A drone's arm folds down about a level pin and must stop at 74°. Two of these plates sit on the pin, one at each side of the arm's tongue, and also serve as friction faces. The need is 240 a year. The datum is the pin's axis, with the arm level.

- The pin is 5.96 mm in diameter.
- The plate must not turn with the arm. The fork round it has a flat roof 8 mm above the axis and a back wall 18 mm inward.
- The arm's heel has a flat face, square to the arm, 10 mm outward of the axis and reaching 7 mm below it. At 74° this face must land on the plate.
- A friction flange of 14 mm diameter bears on one side of the plate; springs press the stack with 1,780 N.
- The level arm's weight brings 4.1 N m. The joint's friction of 5.6 N m holds it, so an unlatched arm doesn't drop. The stop must bear twice the weight's moment, 8.2 N m, shared by two plates.
- Outdoor use, run dry.

One flat profile does all three jobs, so the plate is laser-cut from 2.66 mm stainless sheet, and only the 6 mm bore is reamed.

The top edge is a flat 18 mm wide that lies 0.15 mm under the fork's roof. The plate can rock by a hair but can't turn. A disc of 14 mm round the bore backs the whole friction flange.

The stop is a lobe below the pin. Its face lies 10 mm from the axis and is turned down by 74°, so the heel meets it flat. The contact is 5 mm long, from 2 to 7 mm off the line through the axis. Each plate takes 4.1 N m at a mean lever of 4.5 mm, which is 910 N, or 68 MPa on the lobe. Grade 304 carries that, and doesn't rust where it rubs dry.

The lobes won't carry a free fall. With the joint slack, the arm lands with 4.1 x sin 74° = 3.9 J. At 205 MPa the two lobes yield, which is 25 N m, and to take 3.9 J below that the arm would have to spring by 18°. It is far stiffer. So whenever the pin's nut is loose, the arm must be latched or held by hand.

CAD program (CadQuery, mm):

```python
"""Long stop plate. The pin's axis is z; x points outward along the level arm, and y points up."""

from math import cos, radians, sin
import cadquery as cq

BLOCK_OUT = 227
PIVOT_X, PIVOT_Z, PIVOT_D, LUG_R = 217, -22, 6, 7
NOTCH_Z = -14
FOLDS = (53, 74, 74, 53, 24, 74)  # each arm's plates stop it about 4 degrees short of what hangs under it
STOP_T, STOP_PLAY, STOP_KEY, STOP_LOBE = 2.66, 0.15, 9, (2, 6)  # half the flat that keys a plate under the fork's roof; where its lobe's face begins, and the lobe's depth


def polar(r, angle):
    return (r * cos(radians(angle)), r * sin(radians(angle)))


def point(place, at=(0, 0, 0)):
    return tuple(round(v, 3) for v in (place * cq.Location(at)).toTuple()[0])


fold = FOLDS[1]

roof, reach, (start, depth) = NOTCH_Z - PIVOT_Z - STOP_PLAY, BLOCK_OUT - PIVOT_X, STOP_LOBE
turn = cq.Location((0, 0, 0), (0, 0, 1), -fold)
lobe = [point(turn, (x, -y, 0))[:2] for x, y in ((reach, start), (reach, LUG_R), (reach - depth, LUG_R))]

result = (
    cq.Workplane("XY")
    .polyline([(-STOP_KEY, roof), (STOP_KEY, roof), (STOP_KEY, 0), polar(STOP_KEY, -fold / 2), *lobe, (-STOP_KEY, 0)])
    .close()
    .moveTo(0, 0)
    .circle(PIVOT_D / 2)
    .extrude(STOP_T)
)
```
